An X-ray tube suspension travels 4.1 m along two ceiling rails, and this is the one that also steers it; we need 200 a year. Nine M10 bolts at 568 mm pitch hold it to the ceiling. From one open side come two 40 mm rollers, 12 wide and 640 apart, with axes 61 mm below the ceiling and 1.5 kN on each, running on a 20 x 4 steel track. Hold-down rollers of 26 mm have their axes 24 mm below the ceiling. Guide rollers grip an upright wall from both sides with 8.4 mm between them. A brake magnet 30 mm wide clings from below to a 40 x 3 steel strip, and neither strip nor track may depend on glue to stay up. Each end takes a stop plate on two M6 screws. Two reference marks, each on two M5 screws 36 apart, sit 950 mm left and 1,910 right of the middle, and an M4 post for a measuring wire 10 mm from the left end.

One constant section has to be roller track, steering wall and brake rail over nearly 5 m, which calls for an extrusion in 6063-T6, sawn to 4,847 mm and drilled in a jig. It's a C, 70 wide and 95 high, with an 8 mm web that the guide rollers grip with 0.2 mm of play on each side. An extruded wall this thick can come out 0.3 mm over, and paint on both faces adds about 0.15 mm, which would use up that play and make the suspension drag. So the order must cap the web at 8.2 mm, paint included.

The lower flange takes the load first. With a roller's 1.5 kN spread over twice its lever from the web, a 10 mm flange sees 3 x 1,500 / 10² = 45 MPa, which 6063-T6 carries easily. The web passes the same bending up to the bolts in less metal: 3 x 1,500 / 8² = 70 MPa, and 3 x 1,500 / 6² = 125 MPa at the 2 mm deep groove along its outside, where 6 mm is left. 6063-T6 yields at 170 MPa and breaks at 215, so the web won't bend for good, but at the groove it has only 215 / 125 = 1.7 times the strength it needs, and IEC 60601-1 wants at least 2.5 for a load hung over people. The groove is still drawn, but no need calls for it, and it must go before the die is cut. The plain web has 215 / 70 = 3.1, and a web that comes out at 7.5 mm to stay under its cap sees 3 x 1,500 / 7.5² = 80 MPa and still has 2.7. The upper flange, also 10 mm, takes the 11.1 mm bolt holes.

The track lies between a 2 mm rim and a rib. The strip slides into a T-slot below the flange, whose 35 mm mouth lets the magnet through but not the strip. Two ribs inside give the M6 end screws enough metal, 18 mm deep. The reference marks screw into the web, 48 mm above the flange's underside. The rail weighs about 29 kg, so two fitters can lift it.

The part in OpenSCAD (millimetres):

```openscad
// Rear rail. Seen from the web's side, z runs to the right from the rail's middle; y runs up from the lower flange's underside, and the ceiling is at y = 95.

$fn = 96;
eps = 0.01;

BOTH = [1, -1];

// the strip lies in a T-slot, the track between a rim and a rib
WIDE_STRIP = 40;
SLOT_MOUTH = 35;
SLOT_LIP = 4;
SLOT_DROP = 7.5;
TRACK_RIM = [3, 2];

RAIL_L = 4847;
RAIL_W = 70;
RAIL_H = 95;
FLANGE = 10;
WEB = 8;

// for bolts into 41 mm strut channel
STRUT_PITCH = 568;
STRUT_HOLES = 9;
STRUT_HOLE_D = 11.1;

RAIL_CAP_HOLES = [[4, 8], [13, RAIL_H - 8]];
RAIL_RIB = [7, 15];
CAM_XS = [-950, 1910];
CAM_UP = 48;
CAM_HOLES = 18;
BRIDGE_WIRE = [10 - RAIL_L / 2, 69];


// A hole that runs against z from the origin.
module hole(d, depth) {
    translate([0, 0, -depth])
        cylinder(d = d, h = depth + eps);
}

function unit(v) = v / norm(v);
function xy(p) = [p[0], p[1]];

// An arc in the right angle at corner p, from the side toward a to the side toward b.
function arc(p, a, b, r) =
    let (steps = $fn / 4)
    [for (k = [0:steps]) p + r * (a * (1 - sin(90 * k / steps)) + b * (1 - cos(90 * k / steps)))];

// The face inside corners [x, y], with an arc at each corner [x, y, radius].
module outline(points) {
    n = len(points);
    polygon([
        for (k = [0:n - 1])
            let (
                p = xy(points[k]),
                r = points[k][2],
                a = unit(xy(points[(k + n - 1) % n]) - p),
                b = unit(xy(points[(k + 1) % n]) - p)
            )
            each is_undef(r) ? [p] : arc(p, a, b, r)
    ]);
}

// Corners of one side, followed by their images in the y axis.
function mirrored(half) = concat(
    half,
    [for (k = [len(half) - 1:-1:0]) [-half[k][0], half[k][1], half[k][2]]]
);

// Corners of the T-slot under a rail, toward +x.
function strip_slot() =
    let (inner = WIDE_STRIP / 2 + 0.4, mouth = SLOT_MOUTH / 2)
    mirrored([
        [-inner - SLOT_LIP - 1, 0],
        [-inner - SLOT_LIP - 1, -SLOT_DROP, 2],
        [-mouth, -SLOT_DROP],
        [-mouth, SLOT_LIP - SLOT_DROP],
        [-inner, SLOT_LIP - SLOT_DROP],
        [-inner, 0]
    ]);

// Corners of the rim on the edge of a rail's lower flange.
function track_rim(edge) =
    let (width = TRACK_RIM[0], height = TRACK_RIM[1])
    [[edge, FLANGE + height], [edge - width, FLANGE + height], [edge - width, FLANGE]];


half = RAIL_W / 2;
reach = RAIL_RIB[0];
height = RAIL_RIB[1];
low = RAIL_CAP_HOLES[0][0];
high = RAIL_CAP_HOLES[1][0];
rib = [[reach, FLANGE], [reach, height, 2], [-reach, height, 2], [-reach, FLANGE]];

module profile() {
    outline(concat(
        [[-half, 0, 2]],
        strip_slot(),
        [[half, 0]],
        track_rim(half),
        [for (p = rib) [low + p[0], p[1], p[2]]],
        [[WEB - half, FLANGE, 4], [WEB - half, RAIL_H - FLANGE, 4]],
        [for (p = rib) [high - p[0], RAIL_H - p[1], p[2]]],
        [[half, RAIL_H - FLANGE], [half, RAIL_H]],
        [[-half, RAIL_H], [-half, 80], [2 - half, 78], [2 - half, 74], [-half, 72]]
    ));
}

difference() {
    linear_extrude(height = RAIL_L, center = true)
        profile();

    for (k = [0:STRUT_HOLES - 1])
        translate([-6, RAIL_H, (k - floor(STRUT_HOLES / 2)) * STRUT_PITCH])
            rotate([-90, 0, 0])
                hole(STRUT_HOLE_D, FLANGE + eps);

    for (end = BOTH, p = RAIL_CAP_HOLES)
        translate([p[0], p[1], end * RAIL_L / 2])
            rotate([90 - 90 * end, 0, 0])
                hole(6, 18);

    for (z = CAM_XS, side = BOTH)
        translate([-half, CAM_UP, z + side * CAM_HOLES])
            rotate([0, -90, 0])
                hole(5, WEB + eps);

    translate([-half, BRIDGE_WIRE[1], BRIDGE_WIRE[0]])
        rotate([0, -90, 0])
            hole(4, WEB + eps);
}
```
